We need the near half of the front of the turret's hood, 60 a year. Datum: the hood's lower edge, the machine's middle plane and the hood's vertical front.

The hood's side skin has its inner face 247 from the middle, and its roof's inner face is 401 up. A 45 degree bevel takes about 49 off the corner between them. A slot wall stands 80 from the middle. The shell's front edge is vertical up to 158, then slopes back at 54.7 degrees from level.

Seven hoses, up to 19 thick, come out between 85 and 185 from the middle and below 120. The hood has to lift off with them connected. An M8 lug sits behind the front at 226 out and 21 up. A 51 mm tube for the grease gun is mounted on the slope, 212 out. Expect falling rubble.

Lifting the hood over connected hoses means that their opening can't be a closed hole. The sheet is therefore cut away from its lower edge: 80 to 205 mm from the middle and 126 mm up, with a 20 mm radius in its upper outer corner.

What remains outboard is a leg 42 mm wide. It reaches down to the lug and has a 9 mm hole for the M8 bolt.

One 3 mm sheet of S235 makes both the vertical and the sloping face, laser-cut and bent once by 35.3 degrees at the knee. A single bend avoids a weld seam across the face that rubble hits. The sheet is 167 mm wide above the opening, from slot wall to side skin, and fits inside the shell, where it is welded. Its upper corner is cut off by 50 mm to follow the bevel. The slope stays flat for the grease gun's tube.

The model, in OpenSCAD:

```openscad
/*
Hood front near. Lies face down, with the outer face of its vertical part on z = 0 and the machine's middle plane at x = 0; the near side is toward -x.
Height runs along y from the floor, so the hood's lower edge is at y = 812.
*/

$fn = 96;

EPS = 0.01;
EDGE_BREAK = 0.3;
CLEAR_8 = 9;  // ISO 273 clearance hole
SKIN = 3;
SKIN_BEND = 4;
TRAY_Z = 812;
TRAY_THICK = 12;
HOOD_X = [30, 462];
HOOD_Y = 250;
HOOD_Z = [812, 1216];
HOOD_CHAMFER = 51;
HOOD_KNEE = 970;
HOOD_BROW = 204;
HOOD_SLOT_Y = 80;
HOSE_GATE = [205, 938];
HOSE_GATE_RADIUS = 20;
HOOD_LUG = [15, 30, 18];
HOOD_LUG_Y = 226;
TRAY_TOP = TRAY_Z + TRAY_THICK;
HOOD_SLOPE = atan2(HOOD_Z[1] - HOOD_KNEE, HOOD_BROW - HOOD_X[0]);

// From a bend's sharp outer corner to where its radius starts.
function setback(angle, thickness = SKIN, radius = SKIN_BEND) =
    (radius + thickness) * tan(angle / 2);

HOOD_SCREW_Z = TRAY_TOP + HOOD_LUG[2] / 2;
// inside the shells
HOOD_SIDE = HOOD_Y - SKIN;
HOOD_TOP = HOOD_Z[1] - SKIN;
HOOD_CUT = HOOD_CHAMFER - SKIN * (2 - sqrt(2));
cut = HOOD_CUT + 1;

angle = 90 - HOOD_SLOPE;
rise = sin(HOOD_SLOPE);
knee = HOOD_KNEE - setback(angle);
width = HOOD_SIDE - HOOD_SLOT_Y;
eaves = (HOOD_TOP - cut - HOOD_KNEE) / rise - setback(angle);
brow = (HOOD_TOP - HOOD_KNEE) / rise - setback(angle);

bend_outer = SKIN_BEND + SKIN;
bend_steps = 24;

// A point of the bend, in the side view (y, z).
function bend_point(radius, a) = [knee + radius * sin(a), bend_outer - radius * cos(a)];

// The bent sheet at full width, before its outline is cut.
module bent_sheet() {
    along = brow * [cos(angle), sin(angle)];
    translate([HOOD_SLOT_Y, 0, 0])
        rotate([90, 0, 90])
            linear_extrude(width)
                polygon(concat(
                    [[HOOD_Z[0], 0]],
                    [for (i = [0:bend_steps]) bend_point(bend_outer, angle * i / bend_steps)],
                    [bend_point(bend_outer, angle) + along, bend_point(SKIN_BEND, angle) + along],
                    [for (i = [bend_steps:-1:0]) bend_point(SKIN_BEND, angle * i / bend_steps)],
                    [[HOOD_Z[0], SKIN]]
                ));
}

// The plane of the flange: x along the bend, y away from it.
module on_slope() {
    start = bend_point(bend_outer, angle);
    translate([HOOD_SLOT_Y, start[0], start[1]])
        rotate([angle, 0, 0])
            children();
}

// The opening below the slot, rounded at the hose gate.
module gate_opening() {
    margin = 2 * HOSE_GATE_RADIUS;
    low = [HOOD_SLOT_Y - margin, HOOD_Z[0] - margin];
    translate([0, 0, -1])
        linear_extrude(SKIN + 2)
            offset(r = HOSE_GATE_RADIUS)
                offset(delta = -HOSE_GATE_RADIUS)
                    translate(low)
                        square(HOSE_GATE - low);
}

// The sloping corner between eaves and brow.
module corner_cut() {
    a = [width, eaves];
    b = [width - cut, brow];
    past = (b - a) / 10;
    translate([0, 0, -1])
        linear_extrude(SKIN + 2)
            polygon([a - past, [width + cut, brow + cut], b + past]);
}

// Breaks both edges of a panel's side from a to b; start and end run past free corners.
module break_edge(a, b, start = EPS, end = EPS) {
    d = b - a;
    for (z = [0, SKIN])
        translate([a[0], a[1], z])
            rotate([0, 0, atan2(d[1], d[0])])
                translate([-start, 0, 0])
                    rotate([90, 0, 90])
                        linear_extrude(norm(d) + start + end)
                            circle(r = EDGE_BREAK, $fn = 4);
}

module front() {
    difference() {
        bent_sheet();
        gate_opening();
        on_slope() corner_cut();

        translate([HOOD_LUG_Y, HOOD_SCREW_Z, -1])
            cylinder(d = CLEAR_8, h = SKIN + 2);

        // vertical panel
        break_edge([HOSE_GATE[0], HOOD_Z[0]], [HOOD_SIDE, HOOD_Z[0]]);
        break_edge([HOOD_SIDE, HOOD_Z[0]], [HOOD_SIDE, knee], end = 0);
        break_edge([HOOD_SLOT_Y, knee], [HOOD_SLOT_Y, HOSE_GATE[1]], start = 0);
        break_edge([HOOD_SLOT_Y, HOSE_GATE[1]], HOSE_GATE - [HOSE_GATE_RADIUS, 0], end = 0);
        break_edge(HOSE_GATE - [0, HOSE_GATE_RADIUS], [HOSE_GATE[0], HOOD_Z[0]], start = 0);

        // slope
        on_slope() {
            break_edge([width, 0], [width, eaves], start = 0);
            break_edge([width, eaves], [width - cut, brow]);
            break_edge([width - cut, brow], [0, brow]);
            break_edge([0, brow], [0, 0], end = 0);
        }
    }
}

mirror([1, 0, 0]) front();
```
